- Joins one track's final drive and one tiller clamp to the frame of a tracked tiller.
- Datum: sprocket axis; y rearward, z up.
- Frame cross tube, 50.8 x 76.2 mm: rear face at y -132.6, underside at z -63.2, top at z 13.
- Axle housing: 130 mm flange against the inboard face, 90 mm spigot through to the outside, six M10 on a 112 mm circle.
- Horizontal deck, 9.5 mm thick, ends at the inboard face's plane from y -113 to 75, its top at z 76.
- Clamp pad, 130 mm high and 32 mm wide: front face at y 112.4, middle at z 148 and 11 mm outboard of the inboard face.
- Sprocket middle 110 mm outboard of the inboard face: 5.9 kN fore and aft, 590 N m.
- The clamp pushes forward with up to 4 kN.
- Mud and water; all neighbours except the housing are weldable steel.
- 1,000 a year.

One flat plate can take all four neighbours, so I cut it by laser from 9.53 mm S235 and weld it in.

The track pull acts 105 mm from the plate's middle and twists it with 620 N m. If only the 118 mm high front end held it, the stress would be 620,000 / 1,786 = 350 MPa, above yield. The top edge therefore rises to z 93, so that the deck can be welded along the plate and share the twist. The slope in front leaves the first 28 mm of the deck's edge free; from y -85 on, 160 mm are welded on top. Underneath, the weld must stop 30 mm short of the axis on either side, because the housing's flange passes only 1.5 mm below the deck.

A toe 20 mm deep runs under the cross tube and adds a second weld line, across the first. The lower edge lies 83 mm under the axis and leaves 18 mm round the housing's flange.

The rear arm carries the clamp pad. At its root it is 37 mm wide: 4 kN x 55 mm over a modulus of 2,170 mm³ gives about 100 MPa. Above that it tapers. The spigot hole is 90.3 mm, and the bolt holes are 11 mm.

The model, in build123d:

```python
"""Drive plate. Carries a final drive and, on its rear arm, a clamp of the tiller. Its toe is welded across the underside of the frame's cross tube, here called the outrigger.

The outline is drawn in the machine's side view: x is rearward and y is up, with the sprocket axis at (1325, 295). The thickness runs along z."""

import math
from build123d import *

SLAB = 9.53
BOX_W = 50.8
BOX_H = 76.2
CLEAR = {3: 3.4, 4: 4.5, 5: 5.5, 6: 6.6, 8: 9, 10: 11, 12: 13.5, 14: 15.5, 16: 17.5}  # clearance holes
FRAME_TOP = 308
FRAME_LOW = FRAME_TOP - BOX_H
OUTRIGGER_Y = 1167
OUTRIGGER_FRONT, FRAME_REAR = OUTRIGGER_Y - BOX_W / 2, OUTRIGGER_Y + BOX_W / 2
CHEEK_X = 310
CHEEK_LOW = 212
SPROCKET = (1325, 295)
MOTOR_X = 244
AXLE_HOUSING = [(130, MOTOR_X, CHEEK_X), (90, CHEEK_X, 392)]
HOUSING_PCD = 112
PIVOT = (1500, 443)  # the tiller swings about its drive tube
CLAMP_DEEP = 47.625
PAD_T = 15


def polar(radius, degrees, centre=(0, 0)):
    return (centre[0] + radius * math.cos(math.radians(degrees)), centre[1] + radius * math.sin(math.radians(degrees)))


def circle_of(pcd, count, start=0, centre=(0, 0)):
    return [polar(pcd / 2, start + 360 * k / count, centre) for k in range(count)]


def rod(d, start, end):
    start, end = Vector(start), Vector(end)
    return Solid.make_cylinder(d / 2, (end - start).length, Plane(start, z_dir=end - start))


def bores(places, d, z0=-200, z1=800):
    """Takes holes along z out of the part being built."""
    add([rod(d, (*p, z0), (*p, z1)) for p in places], mode=Mode.SUBTRACT)


def outline(points, radius=0):
    """A polygon's face, its corners rounded."""
    face = Face(Wire.make_polygon(points))
    face = face if face.normal_at().Z > 0 else Face(Wire.make_polygon(points[::-1]))
    return face.fillet_2d(radius, face.vertices()) if radius else face


def flat_plate(face, t, holes=()):
    """A laser-cut plate on z = 0; holes are (diameter, places)."""
    with BuildPart(mode=Mode.PRIVATE) as plate:
        extrude(face, amount=t, dir=(0, 0, 1))
        for d, places in holes:
            bores(places, d)
    return plate.part


PAD_Y = PIVOT[0] - CLAMP_DEEP - PAD_T

edge = [(FRAME_REAR, FRAME_LOW), (OUTRIGGER_FRONT, FRAME_LOW), (OUTRIGGER_FRONT, CHEEK_LOW), (1385, CHEEK_LOW), (PAD_Y, 300), (PAD_Y, 500), (1424, 496), (1400, 388), (1260, 388), (FRAME_REAR, 330)]

result = flat_plate(outline(edge), SLAB, [(AXLE_HOUSING[1][0] + 0.3, [SPROCKET]), (CLEAR[10], circle_of(HOUSING_PCD, 6, 0, SPROCKET))])
```
